Between a robotic mower's bumper and its left rear wheel, the space under the body's skirt is open toward the cutter. This piece closes it against fingers. Positions are given as distance ahead of the rear axle and out from the middle, with heights from the ground. Three posts for 3.9 mm screws end 52.2 mm up, at 184/168, 166/153 and 143/158 (ahead/out). The skirt's hem is 53 mm up and about 190 mm out. The bumper can come back to 206 mm ahead, and the tyre, 205 mm across, begins at 102.5 mm. The cutting unit moves up and down within 125 mm of the middle, with its blades 30 to 70 mm above the ground. It has a guard of its own round the blades, with a rim that stays 4.8 mm below them. Kerbs and stones scrape the underside, with up to 137 N. Production is 20,000 a year.

Fingers come in under the skirt, so the guard is a flat plate with an upright fence along its inner edge. The plate lies on the three posts and fills the space out to 189 mm, just inside the hem. It stays 0.8 mm below the hem, so it seats on its posts and not on the skirt.

The fence is 22 mm high and ends 74 mm above the ground, so it stands before the blades at the 70 mm setting. Below about 50 mm they hang lower than this piece, which cannot cover them there. Then only the cutting unit's own rim shields them from the side, and at no setting does either guard stop a hand that reaches in from below. The fence also stiffens the plate's edge. It stands 143 mm out, 18 mm clear of the cutting unit.

The plate begins 204 mm ahead, beyond the bumper's reach, and ends at 122 mm with a slanted, rounded corner, about 30 mm from the tyre, which curves away below its axle. A finger fits through that gap, so the piece as drawn does not close the space there. The cutting unit's own guard does not make up for it: set above about 57 mm, its rim hangs higher than the plate, and a finger can pass under it to the blades. The fence must run on at its full height to 80 mm ahead, on a strip of plate 12 mm wide that reaches inward, still 9 mm clear of the cutting unit. There it overlaps the tyre, whose inner side is 154.5 mm out, and leaves a gap of only 8 mm. Scrapes call for a tough, cheap wall: PP-GF30, 3 mm thick, with a fence that tapers to 2.2 mm, from a two-plate mould.

CAD program (build123d, mm):

```python
"""Left side guard. The origin is on the ground under the middle of the rear axle; x runs out to the left, y to the rear and z up."""

import math
from build123d import *

ADD = Mode.ADD
CUT = Mode.SUBTRACT
DRAFT = 1
HEM_Z = 53
CLEAR = 4.3
SIDE_GUARD = [(146, -204, 2), (189, -204, 2), (189, -146, 14), (176, -129, 14), (159, -122, 3), (146, -122, 2)]
SIDE_GUARD_Z = HEM_Z - 0.8  # the guards seat on their turrets, clear of the shell's hem
GUARD_TURRETS = [((168, -184), (153, -166)), ((153, -166), (131, -172)), ((158, -143), (122, -154))]


def tan(degrees):
    return math.tan(math.radians(degrees))


def rect(x0, x1, y0, y1, r=0):
    return [(x0, y0, r), (x1, y0, r), (x1, y1, r), (x0, y1, r)]


def outline(corners, grow=0.0, z=0.0):
    """A closed wire through corners (x, y, radius), moved outward by grow."""
    points = [Vector(c[0], c[1], z) for c in corners]
    sense = math.copysign(1, sum(a.cross(b).Z for a, b in zip(points, points[1:] + points[:1])))
    turns = []
    for k, point in enumerate(points):
        come, go = (point - points[k - 1]).normalized(), (points[(k + 1) % len(points)] - point).normalized()
        out = Vector(come.Y + go.Y, -come.X - go.X) * (sense / (1 + come.dot(go)))
        corner, convex = point + out * grow, math.copysign(1, come.cross(go).Z) * sense
        if len(corners[k]) < 3 or not corners[k][2]:
            turns.append((corner, None, corner))
            continue
        radius = max(corners[k][2] + convex * grow, 0.3)
        reach = radius * math.sqrt(out.dot(out) - 1)
        turns.append((corner - come * reach, corner - out.normalized() * convex * radius * (out.length - 1), corner + go * reach))
    edges = []
    for (start, middle, end), following in zip(turns, turns[1:] + turns[:1]):
        edges += [Edge.make_three_point_arc(start, middle, end)] if middle is not None else []
        edges.append(Edge.make_line(end, following[0]))
    return Wire(edges)


class Prism(BasePartObject):
    """An outline at z0, extruded to z1; it narrows on its way by the draft."""

    def __init__(self, corners, z0, z1, draft=DRAFT, grow=0.0, on=Plane.XY, mode=ADD):
        foot = outline(corners, grow, z0)
        if draft:
            solid = Solid.make_loft([foot, outline(corners, grow - abs(z1 - z0) * tan(draft), z1)], ruled=True)
        else:
            solid = Solid.extrude(Face(foot), (0, 0, z1 - z0))
        super().__init__(solid.moved(on.location), mode=mode)


class Turned(BasePartObject):
    """A profile of corners (r, z, radius), revolved about z."""

    def __init__(self, profile, on=Plane.XY, mode=ADD):
        super().__init__(Solid.revolve(Face(outline(profile)).moved(Plane.XZ.location), 360, Axis.Z).moved(on.location), mode=mode)


class Post(Turned):
    """A round post or hole, d across at z0, that narrows toward z1 by the draft; lead is a chamfer that widens it at z0."""

    def __init__(self, d, z0, z1, draft=0.6, lead=0.0, on=Plane.XY, mode=ADD):
        mouth = [(d / 2 + lead, z0), (d / 2, z0 + math.copysign(lead, z1 - z0))] if lead else [(d / 2, z0)]
        super().__init__([(0, z0), *mouth, (d / 2 - (abs(z1 - z0) - lead) * tan(draft), z1), (0, z1)], on, mode)


top = SIDE_GUARD_Z
with BuildPart() as guard:
    Prism(SIDE_GUARD, top, top - 3)
    Prism(rect(143.4, 146.6, -204, -122), top, top - 3)
    Prism(rect(143.4, 146.4, -204, -126), top, top + 22)  # keeps fingers from the blades
    with Locations(*[at for at, _ in GUARD_TURRETS]):
        Post(CLEAR, top, top - 3, 0, mode=CUT)

result = guard.part
```
